Fixed to the end of a 3 mm stem with 0.4 mm end chamfers, this head shuts the air in a spray gun by resting on the sharp 5 mm edge of a brass seat, with 6.8 bar and a 6 N spring behind it. Behind the seat edge it moves in an 8.0 mm bore whose flat floor lies 23 mm back; the spring, 7.2 mm outside and 5.8 mm inside, stands on that floor, and the head must itself stop the trigger there after 8 mm of travel, taking up to 163 N in a hard squeeze. Open, it should leave nearly as much room for air as the 12.6 mm² in the seat round the stem; the air is filtered but may be damp, and the yearly need is 30,000.

Pressure and spring close the head with 13.4 + 6 = 19 N on a thin brass edge. Acetal gives enough to seal there without a separate rubber, is stiff enough to act as the stop, and turns quickly from rod.

The cone runs from 4.2 to 7 mm over 2.3 mm, so it centres itself in the 5 mm seat. At 7 mm the head leaves 11.8 mm² round it in the 8.0 mm bore, a little less than the seat's 12.6 mm². Its back face carries the spring.

A 5.4 mm tail guides the spring and ends 15 mm behind the seat edge, which leaves the 8 mm of travel before it meets the floor.

The stem presses into a 2.9 mm blind hole 4 mm deep. In a squeeze its 2.2 mm end face bears on the hole's floor with 163/3.8 = 43 MPa, below acetal's yield of about 65 MPa.

CAD program (CadQuery, mm):

```python
"""Valve head. z = 0 is the nose face and +z points along the stem; shut, the seat edge lies at z = -0.66."""

import cadquery as cq

VALVE_X = 10
STEM_D = 3
VALVE_L = 15.5
VALVE_DEPTH = 38.5
SEAT_D = 5
POPPET_D, POPPET_NOSE_D, POPPET_CONE, POPPET_L, POPPET_TAIL_D = 7, 4.2, 2.3, 4, 5.4
VALVE_STROKE = 8.05  # then the head's tail meets the body, and stops the trigger
POPPET_X = VALVE_X + VALVE_L - POPPET_CONE * (SEAT_D - POPPET_NOSE_D) / (POPPET_D - POPPET_NOSE_D)

tail = (
    cq.Workplane("XY", origin=(0, 0, -POPPET_L))
    .circle(POPPET_TAIL_D / 2)
    .extrude(POPPET_X + VALVE_STROKE - VALVE_X - VALVE_DEPTH + POPPET_L)
    .faces("<Z")
    .chamfer(0.4)
)

head = (
    cq.Workplane("XZ")
    .polyline([
        (0, 0),
        (POPPET_NOSE_D / 2, 0),
        (POPPET_D / 2, -POPPET_CONE),
        (POPPET_D / 2, -POPPET_L),
        (0, -POPPET_L),
    ])
    .close()
    .revolve(360, (0, 0, 0), (0, 1, 0))
    .union(tail)
    .faces(">Z")
    .workplane(origin=(0, 0, 0))
    .hole(STEM_D - 0.1, POPPET_L)
)

result = head
```
